Inside a motor's position sensor, this stationary part holds the optics true to the spindle; z runs rearward from the front of the spindle's two 17 × 26 × 5 bearings, which have a 0.3 mm shim between them and are glued in from the front, after the spindle's 23 mm rim has passed through. At z = 5.3 a flat spring takes two M3 screws on a 46 mm circle at 105° and 285°, and that spring's other two M3 screws, with heads 5.6 mm across and 2.4 mm high, are put in and driven from the rear through this part, on a 75 mm circle at 15° and 195°. A circuit board at z = 21.5 stands on 10 mm spacers, with three M3 screws (from 30°) and two 3 mm dowels (0°, 165°) on a 68 mm circle, and a 6 mm lamp, 5.5 mm long, shines from 20 mm radius at 180° onto a disc at z = 16.5; the cover leaves 87 mm, and 3,000 are needed a year.

Board, lamp and bearings must keep their places to each other, so one turned piece holds all three. 6061-T6 is light, which spares the small bearings, and machines cleanly.

The bearing seat is 26.03 mm, with room for glue, and 10.3 mm deep: two bearings and the shim. Behind it, a 23.5 mm bore lets the 23 mm rim through and leaves a shoulder for the rear outer ring.

A flange 84 mm across and 5 mm thick ends at z = 11.5, where the 10 mm spacers start. A 54 mm step gives the flat spring its seat at z = 5.3. The lamp is sunk 1.5 mm, so its tip stays 1 mm from the disc.

Two 6.5 mm holes let the spring's outer screws and their driver through; the 5.6 mm heads then stand 1.2 mm deep in them, with 0.45 mm to spare all round. The dowel holes are reamed for a press fit, as they place the light sensor on the board.

The part in FreeCAD (millimetres):

```python
"""Encoder carrier."""

import math
import FreeCAD as App
import Part
from FreeCAD import Vector

LEAD = 0.6  # lead-in chamfers
FLANGE_T = 20
FRAME_L = 187
FRAME_END = FLANGE_T + FRAME_L
HOUSING_L = 39
HOUSING_END = FRAME_END + HOUSING_L
BRACKET_L = 22
BRACKET_END = HOUSING_END + BRACKET_L
ENCODER_BEARING, ENCODER_X = (17, 26, 5), BRACKET_END + 1  # two 6803; the carrier is measured from their front
BEARING_SHIM = (17.1, 20, 0.3)  # between their inner rings: it keeps the outer rings apart, so that these can be preloaded
CARRIER_D, CARRIER_T, CARRIER_L, CARRIER_NOSE_D, CARRIER_STEP_D, CARRIER_BORE, BOND_PLAY = 84, 5, 11.5, 34, 54, 23.5, 0.03
COUPLING_X = BRACKET_END + 6
COUPLING_T = 0.3
COUPLING_PCD = (46, 75)
COUPLING_TURN = 15
DRIVER_HOLE_D = 6.5
TRACK_AT = (-20, 0)
LAMP_D = 6
LAMP_SINK = 1.5
BOARD_PCD = 68
DOWEL = (3, 18)
DOWEL_ANGLES = (0, 165)
DOWEL_GRIP = 0.02


def polar(r, angle):
    return r * math.cos(math.radians(angle)), r * math.sin(math.radians(angle))


def circle_of(pcd, count, start=0):
    return [polar(pcd / 2, start + 360 * k / count) for k in range(count)]


def half_section(points):
    """The (radius, z) outline of a round piece, ready to revolve about z."""
    corners = [Vector(r, 0, z) for r, z in points]
    return Part.Face(Part.makePolygon(corners + corners[:1]))


def discs(d, places, z, height):
    return [Part.makeCylinder(d / 2, height, Vector(x, y, z)) for x, y in places]


CARRIER_SCREWS, COUPLING_SCREWS = circle_of(COUPLING_PCD[0], 2, COUPLING_TURN + 90), circle_of(COUPLING_PCD[1], 2, COUPLING_TURN)
BOARD_SCREWS = circle_of(BOARD_PCD, 3, 30)
DOWELS = [polar(BOARD_PCD / 2, angle) for angle in DOWEL_ANGLES]
JOURNAL_L = 2 * ENCODER_BEARING[2] + BEARING_SHIM[2]
CARRIER_SEAT_D = ENCODER_BEARING[1] + BOND_PLAY
CARRIER_STEP = COUPLING_X + COUPLING_T - ENCODER_X
CARRIER_FRONT = CARRIER_L - CARRIER_T
CARRIER_OUTSIDE = [(CARRIER_NOSE_D / 2 - LEAD, 0), (CARRIER_NOSE_D / 2, LEAD), (CARRIER_NOSE_D / 2, CARRIER_STEP), (CARRIER_STEP_D / 2, CARRIER_STEP), (CARRIER_STEP_D / 2, CARRIER_FRONT),
                   (CARRIER_D / 2 - LEAD, CARRIER_FRONT), (CARRIER_D / 2, CARRIER_FRONT + LEAD), (CARRIER_D / 2, CARRIER_L)]
CARRIER_INSIDE = [(CARRIER_SEAT_D / 2 + 0.4, 0), (CARRIER_SEAT_D / 2, 0.4), (CARRIER_SEAT_D / 2, JOURNAL_L), (CARRIER_BORE / 2, JOURNAL_L), (CARRIER_BORE / 2, CARRIER_L)]

carrier = half_section([*CARRIER_OUTSIDE, *CARRIER_INSIDE[::-1]]).revolve(Vector(0, 0, 0), Vector(0, 0, 1), 360)
holes = discs(DRIVER_HOLE_D, COUPLING_SCREWS, 0, CARRIER_L)
holes += discs(3, [*CARRIER_SCREWS, *BOARD_SCREWS], 0, CARRIER_L)
holes += discs(DOWEL[0] - DOWEL_GRIP, DOWELS, 0, CARRIER_L)
holes += discs(LAMP_D + 0.1, [TRACK_AT], CARRIER_L - LAMP_SINK, LAMP_SINK)

result = carrier.cut(holes)
Part.show(result)
```
